An infrared receiver in the crown of a toy robot's head has to see its handset from all sides through a cover that a child may press or drop the toy on. Heights are from the centre of the dome (19.1 mm outside, 17.6 mm inside radius), lengths from the seam across its top: the slot for the cover is 7.5 mm wide and reaches 7.05 mm to front and rear, and the crest it continues peaks at 20 mm. The receiver, 5 mm wide, lies from 2.7 mm ahead to 4.3 mm behind, 14 to 16.8 mm high, with a lens up to 18.8 mm and legs reaching 5.2 mm ahead; supports stand at 16.75 mm high from 5.8 mm ahead onward, and at 15 mm beside the receiver behind. Make 200,000 a year.

Polycarbonate passes infrared when suitably coloured, and it is tougher than polystyrene, which matters on the highest point of a toy that gets dropped.

The moulding is a hollow cap, 7.2 × 14 mm, whose top continues the crest. Over the receiver's lens its wall is 1.05 mm, thin enough to pass the signal and still stiff. The hollow is 5.2 mm wide, so it also centres the 5 mm receiver.

It must not come out upward or sink inward. Lips along both sides reach 1.05 mm under the edges of the slot and hold it down. Against a push it rests at both ends: the front end is cut away below 16.8 mm and sits on the front support, and the rear rests beside the receiver. The parting runs under the lips and steps up at the front, so no slides are needed.

CAD program (build123d, mm):

```python
"""Crest window."""

from build123d import *

WALL = 1.5  # shells
RIB = 1.1  # ribs, lugs and flanges
DRAFT = 0.7  # degrees
SEAT = 0.05  # gap on each side of a piece that lies still in another
FAR = 50  # length of a cut that goes right through
HELMET_R, HELMET_Z = 19.1, 56  # the dome and the height of its centre
TRIM_PROUD, CREST_W = 0.45, 7.2  # visor rim and crest; the crest stands twice as proud on top
WINDOW_Y = 7  # half the length of the crest window
WINDOW_LIP_X, WINDOW_LIP_Y, WINDOW_LIP_Z = 4.8, 5.5, 71
WINDOW_STEP_Y = -5.7
WINDOW_STEP_Z = 72.8
RECEIVER = (5, 7, 2.8)
WINDOW_WALL = 1.05


def block(xs, ys, zs, narrows=None, draft=DRAFT):
    """A block between two x, two y and two z; with a direction, it has that size at its root and narrows that way."""
    (x0, x1), (y0, y1), (z0, z1) = sorted(xs), sorted(ys), sorted(zs)
    box = Solid.make_box(x1 - x0, y1 - y0, z1 - z0, Plane((x0, y0, z0)))
    if not narrows:
        return box
    faces = box.faces().sort_by(Axis((0, 0, 0), narrows))
    return Solid.extrude_taper(-faces[0], faces[-1].center() - faces[0].center(), draft)


def both(size):
    return -size, size


def ball(r, z=HELMET_Z):
    return Solid.make_sphere(r, Plane((0, 0, z), x_dir=(0, 0, -1), z_dir=(1, 0, 0)))


def window_step():
    """Room for the helmet's ledge under the crest window's front end."""
    return block(both(FAR), (-FAR, WINDOW_STEP_Y), (0, WINDOW_STEP_Z))


with BuildPart() as window:
    add(block(both(CREST_W / 2), both(WINDOW_Y), (WINDOW_LIP_Z, 80), (0, 0, 1)) & ball(HELMET_R + TRIM_PROUD, HELMET_Z + TRIM_PROUD))
    fillet(window.faces().filter_by(GeomType.SPHERE).edges(), 0.3)
    add(block(both(WINDOW_LIP_X), both(WINDOW_LIP_Y), (WINDOW_LIP_Z, 80), (0, 0, 1)) & ball(HELMET_R - WALL - SEAT))  # lips under the helmet's wall
    room = block(both(RECEIVER[0] / 2 + 2 * SEAT), both(WINDOW_Y - RIB), (WINDOW_LIP_Z - 1, 80), (0, 0, 1))  # for the receiver
    add(room & ball(HELMET_R + TRIM_PROUD - WINDOW_WALL, HELMET_Z + TRIM_PROUD), mode=Mode.SUBTRACT)
    add(window_step(), mode=Mode.SUBTRACT)

result = window.part
```
